- Gives a scooter's telescopic stem its height steps.
- It lies in a channel 10.2 mm wide along the front of an aluminium tube, 295 mm long with a 1.5 mm wall. The channel's floor is 5.6 mm from the tube's axis, and nothing may stand out of the tube's 23 mm outline. The floor has 0.4 mm radii in its corners and six 5 mm holes along its middle, 35 mm apart, from 90 to 265 mm.
- Datum: the tube's foot. A cup covers the tube up to 17 mm, and a joint from 263 mm upward.
- A latch in front has two teeth 5 mm apart, 9.4 mm wide and 1.66 mm deep. Its lower tooth stands at 114 mm when the bar is highest and at 234 mm when it is lowest. From the tip outward, both tooth flanks rise, the upper at 8 and the lower at 19 degrees. The latch swings on a cross pin 19 mm below its lower tooth and 14.8 mm in front of the tube's axis.
- Load: 500 N down on the bar, passed to the latch.
- The teeth must find a groove by themselves. 60,000 a year.

The travel needs grooves from 114 to at least 239 mm; I cut 28 at 5 mm pitch, up to 249 mm. Each is 1.8 mm deep with the latch's own flank angles. A lead-in opens the mouth to 3 mm, about 1 mm more than a tooth's tip, so the teeth drop in as the bar slides past.

The strip is 10 mm wide and 4.6 mm thick. That keeps its corners 11.4 mm from the axis, just inside the tube's outline, and leaves 2.8 mm behind each groove. Sharp back edges would foul the radii in the channel's corners by 0.06 mm and hold the strip about 0.1 mm off the floor, so both long back edges have a 0.5 mm chamfer, which clears the radii.

Six 5.1 mm pegs on the back press into holes in the channel's floor. Shared evenly, 500 N bears on them with 11 MPa, though the peg nearest the latch takes more. PA6-GF30 has the reserve.

It runs from 12 to 293 mm, so the cup and the joint overlap both ends and hold them in the channel. The mould parts down the middle, and the slanting grooves draw sideways.

CAD program (FreeCAD, mm):

```python
"""Toothed strip."""

import math
import FreeCAD as App
import Part
from FreeCAD import Vector

DRAFT = 0.55
HOUSING_Z = 437
SOCKET = 29.5
INNER_Z, INNER_L = 317, 295
CHANNEL_W = 10.2
CHANNEL_Y = -5.6
STOP_PIN_Z = 77
STOP_PIN_D = 5
HIGHEST = HOUSING_Z + SOCKET - (INNER_Z + STOP_PIN_Z + STOP_PIN_D / 2)
PITCH, GROOVES, STRIP_T, GROOVE_DEPTH, STRIP_PEG_D = 5, 28, 4.6, 1.8, 5
STRIP_FOOT, STRIP_PEGS = 12, range(90, 266, 35)
UPPER_FLANK, LOWER_FLANK, LEAD_IN = 8, 19, 0.7
LATCH_Z = 45
PAWL_Z = 19
FIRST_GROOVE = HOUSING_Z + LATCH_Z + PAWL_Z - HIGHEST - INNER_Z


def prism(points, direction):
    """The closed outline of points, extruded."""
    return Part.Face(Part.makePolygon(points + points[:1])).extrude(direction)


def slab(points, width, draft):
    """The side outline of (y, z) points, so wide across x. It widens by the draft towards both ends, with round outer corners; the points run clockwise."""
    outline = [Vector(0, y, z) for y, z in points]
    half = Vector(width / 2, 0, 0)
    growth = width / 2 * math.tan(math.radians(draft))
    core = prism([p - half for p in outline], half * 2)
    pieces = []
    for i, start in enumerate(outline):
        end = outline[(i + 1) % len(outline)]
        along = end - start
        onward = outline[(i + 2) % len(outline)] - end
        outward = Vector(1, 0, 0).cross(along).normalize() * growth
        for side in (half, half * -1):
            # the drafted flank
            pieces.append(prism([start, start + side, start + side + outward], along))
            # the cone around an outer corner
            if along.cross(onward).x < 0:
                wedge = Part.Face(Part.makePolygon([end, end + side, end + side + outward, end]))
                pieces.append(wedge.revolve(end, Vector(-1, 0, 0), math.degrees(along.getAngle(onward))))
    return core.multiFuse(pieces)


def groove(y, z, play=0):
    """Side outline of a groove in the strip, whose face is at y; with play, of the latch's tooth. A load on either flank draws the tooth in."""
    def upper(depth):
        return y + depth, z + 1.2 - depth * math.tan(math.radians(UPPER_FLANK)) - 2 * play

    def lower(depth):
        return y + depth, z - 0.9 - depth * math.tan(math.radians(LOWER_FLANK)) + play

    throat = lower(LEAD_IN - play)
    return [upper(-0.3), upper(GROOVE_DEPTH - play), lower(GROOVE_DEPTH - play), throat, (y - 0.3, throat[1] - LEAD_IN - 0.3 + 2 * play)]


face = CHANNEL_Y - STRIP_T
top = INNER_L - 2
half_w = (CHANNEL_W - 0.2) / 2
slope = math.tan(math.radians(DRAFT))
inset = half_w * slope
chamfer = 0.5  # clears the radii in the channel's corners

# cross-section, drafted from the middle towards both sides
section = [
    (0, face),
    (half_w, face + inset),
    (half_w, CHANNEL_Y - inset - chamfer),
    (half_w - chamfer, CHANNEL_Y - (half_w - chamfer) * slope),
    (0, CHANNEL_Y),
    (chamfer - half_w, CHANNEL_Y - (half_w - chamfer) * slope),
    (-half_w, CHANNEL_Y - inset - chamfer),
    (-half_w, face + inset),
]
# front view, with the drafted ends
front = [
    (0, STRIP_FOOT),
    (half_w, STRIP_FOOT + inset),
    (half_w, top - inset),
    (0, top),
    (-half_w, top - inset),
    (-half_w, STRIP_FOOT + inset),
]
strip = prism([Vector(x, y, STRIP_FOOT - 1) for x, y in section], Vector(0, 0, top - STRIP_FOOT + 2))
strip = strip.common(prism([Vector(x, face - 1, z) for x, z in front], Vector(0, STRIP_T + 2, 0)))

first = slab(groove(face, FIRST_GROOVE), CHANNEL_W, DRAFT)
for i in range(GROOVES):
    strip = strip.cut(first.translated(Vector(0, 0, i * PITCH)))

pegs = []
peg_r = STRIP_PEG_D / 2 + 0.05
for z in STRIP_PEGS:
    shank = Part.makeCylinder(peg_r, 3.3 - 0.4, Vector(0, CHANNEL_Y - 0.5, z), Vector(0, 1, 0))
    tip = Part.makeCone(peg_r, peg_r - 0.4, 0.4, Vector(0, CHANNEL_Y - 0.5 + 3.3 - 0.4, z), Vector(0, 1, 0))
    pegs.append(shank.fuse(tip))

result = strip.multiFuse(pegs).removeSplitter()
Part.show(result)
```
